A robotic mower cuts with a main disc and a smaller edge disc, 191 mm apart, and both must cut at one height. One piece ties the edge cutter's motor to the main one. Take the plane of both motor faces as zero. The edge motor sits directly on the piece; under the main motor lies the 3 mm floor of its housing. Each has four M4 screws evenly spaced on a 24 mm radius, one of them 30° clockwise, seen from above, from the line between the motors, and a 35 mm hub must pass through from above. A plastic shield lies below at −14 and rises under each motor in a cone, from 35 mm radius to 31 mm, up to 3 mm under the seat. Between the motors the chassis comes down to −7 when the deck is at its highest; the main seat then enters a collar of 82 mm bore. The edge cutter weighs about 0.7 kg, humps push it up with 20 N, and wet grass surrounds it. Yearly volume: 20,000.

Only 7 mm is free between shield and chassis, so stiffness must come from the material. In A380 a beam 5.5 mm thick, from −13.5 to −8, droops about 0.16 mm under the edge cutter's 7 N. Glass-filled nylon, about a tenth as stiff, would droop about 1.6 mm and the cut would show a step.

The beam tapers from 64 to 40 mm in width, because the bending falls toward the edge motor. At its root, 38 mm from the main axis, a 20 N hump gives 20 x 153 / 298 = 10 MPa.

Each end rises in a hollow cone to its motor. The main seat ends at −3 and the edge seat at 0, which makes up for the housing floor and puts both motors level. The cones fit over the shield's own, and 38 mm openings let the hubs through. Die casting forms all this, screw holes included, with a parting at the flat underside. Powder coating keeps wet grass off the metal.

CAD program (build123d, mm):

```python
"""Cutter arm. Carries the edge motor on the deck, so that both discs cut at one height. It passes between the shield and the chassis.
Heights count from the blades: the plane of the motor faces, zero in the brief, lies at Z = 30 here."""

import math
from build123d import *

EDGE_REACH, EDGE_ANGLE = 191, 75              # of the edge cutter from the main disc, on the same deck
EDGE_OFFSET = (EDGE_REACH * math.cos(math.radians(EDGE_ANGLE)), EDGE_REACH * math.sin(math.radians(EDGE_ANGLE)))
WALL = 3
MOTOR_Z = 30
MOTOR_SCREW_R = 24
BEAM_LOW = 16.5
BEAM_TOP = 22


def tan(degrees):
    return math.tan(math.radians(degrees))


def polar(radius, count, first=0):
    """Points evenly spaced on a circle."""
    return [(radius * math.cos(a), radius * math.sin(a)) for a in (math.radians(first + 360 * k / count) for k in range(count))]


def egg(front_r, tail_r, length, z=0, inset=0, start=0):
    """The wire round two circles on the X axis."""
    a, b = Vector(start, 0, z), Vector(start + length, 0, z)
    sine = (front_r - tail_r) / length
    up, down, x = Vector(sine, math.sqrt(1 - sine ** 2)), Vector(sine, -math.sqrt(1 - sine ** 2)), Vector(1, 0)
    r, t = front_r - inset, tail_r - inset
    return Wire([Edge.make_three_point_arc(a + up * r, a - x * r, a + down * r), Edge.make_line(a + down * r, b + down * t),
                 Edge.make_three_point_arc(b + down * t, b + x * t, b + up * t), Edge.make_line(b + up * t, a + up * r)])


def lofted(*wires):
    return Solid.make_loft(list(wires), ruled=True)


def pin(x, y, z0, z1, d, draft=0):
    """A round post or hole from z0 to z1. It measures d at z1, and widens toward z0."""
    plane, height = Plane((x, y, z0), z_dir=(0, 0, math.copysign(1, z1 - z0))), abs(z1 - z0)
    return Solid.make_cone(d / 2 + height * tan(draft), d / 2, height, plane) if draft else Solid.make_cylinder(d / 2, height, plane)


def turned(*profile):
    """A solid of revolution about Z from (radius, z) points."""
    return Solid.revolve(Face(Wire.make_polygon([(r, 0, z) for r, z in profile])), 360, Axis.Z)


MOTOR_SCREWS, MAIN_SEAT, EDGE_SEAT, AT_EDGE = polar(MOTOR_SCREW_R, 4, 45), MOTOR_Z - WALL, MOTOR_Z, Pos(*EDGE_OFFSET)   # the seats are the tops of the cutter arm

seats = ((Pos(0, 0), MAIN_SEAT), (AT_EDGE, EDGE_SEAT))
with BuildPart() as arm:
    add(lofted(egg(32, 20, EDGE_REACH, BEAM_LOW), egg(32, 20, EDGE_REACH, BEAM_TOP, 0.2)).moved(Rot(0, 0, EDGE_ANGLE)))
    add([turned((0, BEAM_LOW), (39, BEAM_LOW), (38, BEAM_TOP), (34, top), (0, top)).moved(place) for place, top in seats])
    add([hole.moved(place) for place, top in seats for hole in (turned((0, BEAM_LOW), (35.2, BEAM_LOW), (31.2, top - WALL), (19.1, top - WALL), (19, top), (0, top)),
                                                               *(pin(x, y, top - WALL, top, 4.4, 2) for x, y in MOTOR_SCREWS))], mode=Mode.SUBTRACT)

result = arm.part
```
